A drone of up to 33 kg stands on two level skid tubes, 16 mm outside with a 1 mm wall. Each tube end needs a foot that softens the landing and closes the open end; that makes 800 a year.

Datum: the tube's end face, on its axis. The tube is free of other parts for 200 mm back from there. Fittings farther along it reach 9.6 mm below the axis and must clear level ground when the drone stands unloaded.

In a 2 g landing a foot takes up to 165 N, mostly straight down, with some scraping. It lives outdoors in sun, wet and grit. It should go on by hand, stay on in use, and come off when it is worn. The tube may turn a little during assembly, so the foot has to work whichever way round it sits.

Since the tube may turn, the foot is a body of revolution. Its middle swells to a 26 mm bulb, which puts the axis 13 above the ground and leaves 3.4 under the fittings. There are 5 mm of rubber between tube and ground at that point.

EPDM stands sun and water and is moulded to shape in one shot. The bore is 15.2 on a 16 mm tube; that squeeze alone holds the foot, so it goes on and comes off by hand. The mouth is tapered to start it.

The foot is 33 long. It covers 30 mm of tube and closes the end with a 3 mm wall, which also stops it at the right depth. A 24 mm rim at each end, behind a narrower neck, frames the bulb; rim edges are rounded to 1 mm.

The model, in build123d:

```python
"""Foot. A bulb between two rims; z = 0 is the skid's end."""

from build123d import *

SKID_D = 16
FOOT_D, FOOT_L, FOOT_END, FOOT_SQUEEZE = 26, 33, 3, 0.8
FOOT_RIM_D, FOOT_RIM_L, FOOT_NECK_D, FOOT_NECK_L, FOOT_EDGE_R = 24, 6, 21.5, 2, 1

top, neck = FOOT_END - FOOT_RIM_L, FOOT_END - FOOT_RIM_L - FOOT_NECK_L
mouth = FOOT_END - FOOT_L
low_rim, low_neck = mouth + FOOT_RIM_L, mouth + FOOT_RIM_L + FOOT_NECK_L
bore, rim, waist = (SKID_D - FOOT_SQUEEZE) / 2, FOOT_RIM_D / 2, FOOT_NECK_D / 2
with BuildPart() as foot:
    with BuildSketch(Plane.XZ) as profile:
        with BuildLine():
            Polyline((waist, low_neck), (waist, low_rim), (rim, low_rim), (rim, mouth), (bore + FOOT_EDGE_R, mouth),
                     (bore, mouth + 2 * FOOT_EDGE_R), (bore, 0), (0, 0), (0, FOOT_END), (rim, FOOT_END), (rim, top), (waist, top), (waist, neck))
            ThreePointArc((waist, neck), (FOOT_D / 2, (neck + low_neck) / 2), (waist, low_neck))
        make_face()
        fillet([v for v in profile.vertices() if abs(v.X - rim) < 1e-4], FOOT_EDGE_R)
    revolve(axis=Axis.Z)

result = foot.part
```
